Between the toilet's waste chamber and its bowl we need a piece that holds the flush ball's rubber seal. Heights are from this piece's underside, positions from the outlet's centre, in mm.

Below: a chamber mouth 106 wide, from 73 ahead to 96 behind, with a gasket round it. A lip 2 wide along the mouth's edge and a hard pad 14 across round each of the four screws bear this piece from below. The ball, radius 90, is centred 78 below the datum and swings fore and aft.

Seal: 102 across and 7 high, standing at height 4. Its ridge, at radius 47.5, is squeezed to 6 by the bowl above; its lip reaches in to radius 36 and must be free to bend.

The bowl's four legs, 20 across, stand at height 4, at 65 to each side, 48 ahead and 78 behind. M6 screws pass up into them, and they bring down the sitter's 1,300 N together.

Keep within 83 to each side. Waste splashes it. 40,000 a year.

This is a clamped plate that has to stay flat on its gasket, so I use glass-filled polypropylene, injection moulded, with the whole underside smooth. It is 4 mm thick, which sets seal and legs at their height, and a rim 5 mm higher runs round the edge to stiffen it.

A ring of the same height, 102.4 inside, centres the seal with 0.2 to spare all round.

The opening is 88 across at the top, so the ridge at radius 47.5 has solid support while the lip hangs free. A straight bore would foul the ball: its lower edge would be hypot(44, 78) = 89.6 from the ball's centre, inside the 90 radius. I therefore flare it at 45 degrees to 96 below, where the distance is hypot(48, 78) = 91.6.

The legs stand directly on the plate round 7 mm screw holes, so the sitter's weight only compresses it.

CAD program (CadQuery, mm):

```python
"""Seal carrier."""

from math import radians, sqrt, tan
import cadquery as cq

DRAFT = 1  # degrees: walls and bores
SIDES = (-1, 1)
SEAL_D = 102
RIDGE_R = 47.5
CARRIER_T, CARRIER_RIB = 4, 5
FLANGE_HALF = 80
FIXINGS = [(s * 65, y) for s in SIDES for y in (-48, 78)]
FIXING_HOLE = 7


def post(z, way, d, length, draft=DRAFT):
    """A round boss or cored hole, d across at its root, that narrows along way."""
    tip = d / 2 - length * tan(radians(draft))
    return cq.Solid.makeCone(d / 2, tip, length, cq.Vector(0, 0, z), cq.Vector(0, 0, way))


def flange_plan(inset=0):
    x, r = FLANGE_HALF - inset, 100 - inset
    rise = sqrt(r**2 - x**2)
    low, high = 8, 22  # centres of the end arcs
    return (
        cq.Sketch()
        .segment((x, low - rise), (x, high + rise))
        .arc((x, high + rise), (0, high + r), (-x, high + rise))
        .segment((-x, high + rise), (-x, low - rise))
        .arc((-x, low - rise), (0, low - r), (x, low - rise))
        .assemble()
        .vertices()
        .fillet(16 - inset)
    )


def make_carrier():
    top = CARRIER_T + CARRIER_RIB
    pocket = (
        cq.Workplane("XY", origin=(0, 0, top))
        .placeSketch(flange_plan(2.5))
        .extrude(-CARRIER_RIB, taper=DRAFT)
    )
    carrier = (
        cq.Workplane("XY")
        .placeSketch(flange_plan())
        .extrude(top, taper=DRAFT)
        .cut(pocket)
        .union(cq.Workplane(obj=post(CARRIER_T, 1, SEAL_D + 6, CARRIER_RIB)))
        .cut(cq.Workplane(obj=post(CARRIER_T, 1, SEAL_D + 0.4, CARRIER_RIB, -DRAFT)))
    )
    carrier = (
        carrier.edges()
        .filter(lambda e: abs(e.Center().z - CARRIER_T) < 0.01)
        .fillet(0.8)
    )
    holes = cq.Workplane("XY").pushPoints(FIXINGS).circle(FIXING_HOLE / 2).extrude(top)
    return carrier.cut(
        cq.Workplane(obj=post(CARRIER_T, -1, 2 * RIDGE_R - 7, CARRIER_T, -45))
    ).cut(holes)


result = make_carrier()
```
